The face of a waiter robot is an amber dot display behind a window, which forms the front of a ball-shaped head. Design the window. All sizes are from the head's centre; "ahead" is along the face's axis.

1. The white head shells have an outside radius of 160 mm. The middle of the seam between them and the window lies 35 mm ahead and swings forward round each ear at a 75 mm radius, with 32 mm blends. Leave a 0.8 mm gap, half on each side of that line: the shells stop 0.4 mm short of it.
2. The display is 152 mm square, centred 7 mm below the axis, with its front 40 mm ahead.
3. Lit dots must show clearly, and the parts around them as little as possible.
4. Four lugs are bonded inside, the upper two at 45 degrees to the vertical and the lower two at 55, 139 mm from the axis, from 31.5 to 50 mm ahead. They are screwed from behind.
5. Wiped daily; 150 a year.

Smoked acrylic lets the amber dots through and hides most of what is unlit. A sheet drape formed over a ball gives the spherical shape with one simple tool.

The outside radius is 160 mm, flush with the shells, and the wall is 3 mm. The rim lies 35.4 mm ahead of the centre, which is half the gap beyond the middle of the seam. Because that is ahead of the ball's widest place, the wall still leans about 13 degrees at the rim and leaves the tool freely.

The ear notches are routed from both sides at 75.4 mm radius and blended into the rim, so there is no sharp inner corner to start a crack. They leave full acrylic where the lugs are bonded. No screw passes through the acrylic.

The part in FreeCAD (millimetres):

```python
"""Visor."""

import math

import FreeCAD as App
import Part
from FreeCAD import Vector

WALL = 3  # wall of every formed shell
SEAM = 0.8  # gap between two shells
HEAD_R = 160
VISOR_EDGE = 35
LOBE_R = 75
LOBE_BLEND = 32
FAR = 1500


def visor_line(grow):
    """What the white shell covers, seen along the ears: z toward the face."""
    edge = VISOR_EDGE + grow
    lobe = LOBE_R + grow
    blend = LOBE_BLEND - grow
    side = 1.5 * HEAD_R
    low = edge - 3 * HEAD_R

    # the blend touches the straight edge and the lobe
    cz = edge + blend
    cy = math.sqrt((lobe + blend) ** 2 - cz**2)
    center = Vector(0, cy, cz)
    toward_lobe = center * (-1 / (lobe + blend))
    middle = toward_lobe + Vector(0, 0, -1)
    middle.normalize()
    on_edge = Vector(0, cy, edge)
    on_blend = center + middle * blend
    on_lobe = center + toward_lobe * blend

    def other_side(p):
        return Vector(p.x, -p.y, p.z)

    outline = Part.makePolygon([
        other_side(on_edge),
        Vector(0, -side, edge),
        Vector(0, -side, low),
        Vector(0, side, low),
        Vector(0, side, edge),
        on_edge,
    ])
    arcs = [
        Part.Arc(on_edge, on_blend, on_lobe).toShape(),
        Part.Arc(on_lobe, Vector(0, 0, lobe), other_side(on_lobe)).toShape(),
        Part.Arc(other_side(on_lobe), other_side(on_blend), other_side(on_edge)).toShape(),
    ]
    return Part.Face(Part.Wire(outline.Edges + arcs))


def make_visor():
    """z points out of the face."""
    visor = Part.makeSphere(HEAD_R).cut(Part.makeSphere(HEAD_R - WALL))
    visor = visor.rotated(Vector(0, 0, 0), Vector(0, 0, 1), 90)
    white = visor_line(SEAM / 2).translated(Vector(-FAR, 0, 0))
    return visor.cut(white.extrude(Vector(2 * FAR, 0, 0)))


result = make_visor()
Part.show(result)
```
